This is the face label of a hand-held tester's control panel. It is stuck over a thin clear film in a recess of 61.5 × 99.5 mm, centred on (0, 65), with 0.5 mm left to the panel's face. Coordinates are in mm, with y up the centreline. It has to leave free three 10.5 mm square keys at (0, 33.5) and (±20, 33.5), which work in 11 mm openings, and 4 mm lamps at (0, 61), (0, 107) and (±20.5, 107). Two 9 mm switch bushes pass through at (±16.5, 82), and a 3.3 mm stud under a 9.5 mm dome at (0, 50). The knobs are 17.5 mm across. Each has six positions, 30° apart, starting at −45° on the left and 75° on the right, counted anticlockwise from +x; these must be marked so that years of thumbs don't rub the marks off.

Marks that can't rub off should be cut in, not printed on. Polyester film 0.5 mm thick fills the recess flush and is deep enough to engrave. A laser cuts the outline and openings and engraves the dials in the same setting, so a change of layout needs no new tool.

Each dial has seven lines, placed between the positions and outside the first and last, so each setting is a field that the knob points into. They run from 10.3 to 15.7 mm from the knob's centre, clear of its 8.75 mm radius. They are 0.4 mm wide and 0.3 mm deep, with 0.2 mm of film left below.

The foil is 61 × 99 mm, 0.25 mm short of the recess on each side. Key windows are 11 mm square, lamp holes 4.6 mm and bush holes 9.5 mm. The 4 mm stud hole disappears under the dome. The narrowest web, beside the outer keys, is 5 mm.

The model, in FreeCAD:

```python
"""Key foil."""

from math import cos, radians, sin
import FreeCAD as App
import Part
from FreeCAD import Vector

FOIL_T = 0.5
FOIL_R = 0.75
KEY_FOIL, KEY_FOIL_Y = (61, 99), 65
LAMP_D, LAMPS = 4, [*((x, 107) for x in (-20.5, 0, 20.5)), (0, 61)]
KNOBS = [(x, 82) for x in (-16.5, 16.5)]
DETENT, POSITIONS, DIAL_FIRST, TICK_W = 30, 6, (-45, 75), 0.4
KEY_W, KEYS = 10.5, [(x, 33.5) for x in (-20, 0, 20)]
ELECTRODE = (0, 50)
KEY_HOLE, KNOB_HOLES, LAMP_HOLES = (KEY_W + 0.5, KEY_W + 0.5, 1.5), (KNOBS, 9.5), (LAMPS, LAMP_D + 0.6)
MEMBRANE_HOLES = [KNOB_HOLES, ([ELECTRODE], 4)]
FOIL_HOLES = [*MEMBRANE_HOLES, LAMP_HOLES]


def polar(r, angle):
    return r * cos(radians(angle)), r * sin(radians(angle))


def rounded_box(x, y, z, width, length, radius, height):
    """Box centred on x, y and standing on z, with rounded upright edges."""
    box = Part.makeBox(width, length, height, Vector(x - width / 2, y - length / 2, z))
    return box.makeFillet(radius, [e for e in box.Edges if e.BoundBox.ZLength > height / 2])


def panel_holes(rounds):
    holes = [rounded_box(x, y, -1, *KEY_HOLE, FOIL_T + 2) for x, y in KEYS]
    for spots, d in rounds:
        holes += [Part.makeCylinder(d / 2, FOIL_T + 2, Vector(x, y, -1)) for x, y in spots]
    return holes


def dial_ticks():
    """Both ends of each line between two switch positions."""
    return [[Vector(*knob) + Vector(*polar(r, first + DETENT * (k - 0.5))) for r in (10.5, 15.5)]
            for knob, first in zip(KNOBS, DIAL_FIRST) for k in range(POSITIONS + 1)]


def slot(inner, outer, width, height):
    """Round-ended slot between two arc centres."""
    tip = (outer - inner).normalize() * (width / 2)
    side = tip.cross(Vector(0, 0, 1))
    outline = [
        Part.LineSegment(inner + side, outer + side),
        Part.Arc(outer + side, outer + tip, outer - side),
        Part.LineSegment(outer - side, inner - side),
        Part.Arc(inner - side, inner - tip, inner + side),
    ]
    wire = Part.Wire([curve.toShape() for curve in outline])
    return Part.Face(wire).extrude(Vector(0, 0, height))


foil = rounded_box(0, KEY_FOIL_Y, 0, *KEY_FOIL, FOIL_R, FOIL_T)
foil = foil.cut(panel_holes(FOIL_HOLES))
ticks = [slot(inner, outer, TICK_W, 1).translated(Vector(0, 0, FOIL_T - 0.3))
         for inner, outer in dial_ticks()]
foil = foil.cut(ticks)

result = foil
Part.show(result)
```
